Two packs of cooling fins stand one behind the other with a 4 mm gap. A soft strip has to close that gap from above and stop air passing over the fins.

- Below: the fin tops, a closed metal surface.
- Above: a flat metal flange, parallel to the fin tops and 6.5 mm above them. Measured along the air from the middle of the gap, its flat part runs from −10 to +7.75 mm. It is 455.6 mm long.
- The strip stays with the flange when the cover comes off for yearly cleaning, and must seal again afterwards.
- The metal below may approach 125 °C in a fault.
- Soft foams seal and recover well when squeezed by 25 to 40 %.
- 1,000 a year.

A plain rectangular strip is enough, cut to length from adhesive-backed silicone foam. Silicone stands the heat, and the adhesive keeps the strip on the flange when the cover is lifted.

The 6.5 mm space and the 25 to 40 % squeeze allow a free thickness between 8.7 and 10.8 mm. Stock of 10 mm gives 35 %.

The strip is 15 wide and centred on the gap. It just fits the flange's flat part and rests 5.5 mm on each pack, so the gap stays covered if the strip is stuck on a little askew. It runs the flange's full 455.6 mm.

CAD program (build123d, mm):

```python
"""Top seal."""

from build123d import *

sheet_t = 1.5
seam_gap = 0.5
cover_w = 470
cover_in = cover_w / 2 - sheet_t
seal_t = 10
top_seal_w = 15
joggle = 3.7
baffle_l = 2 * (cover_in - sheet_t - joggle - seam_gap)

with BuildPart() as seal:
    Box(top_seal_w, baffle_l, seal_t)

result = seal.part
```
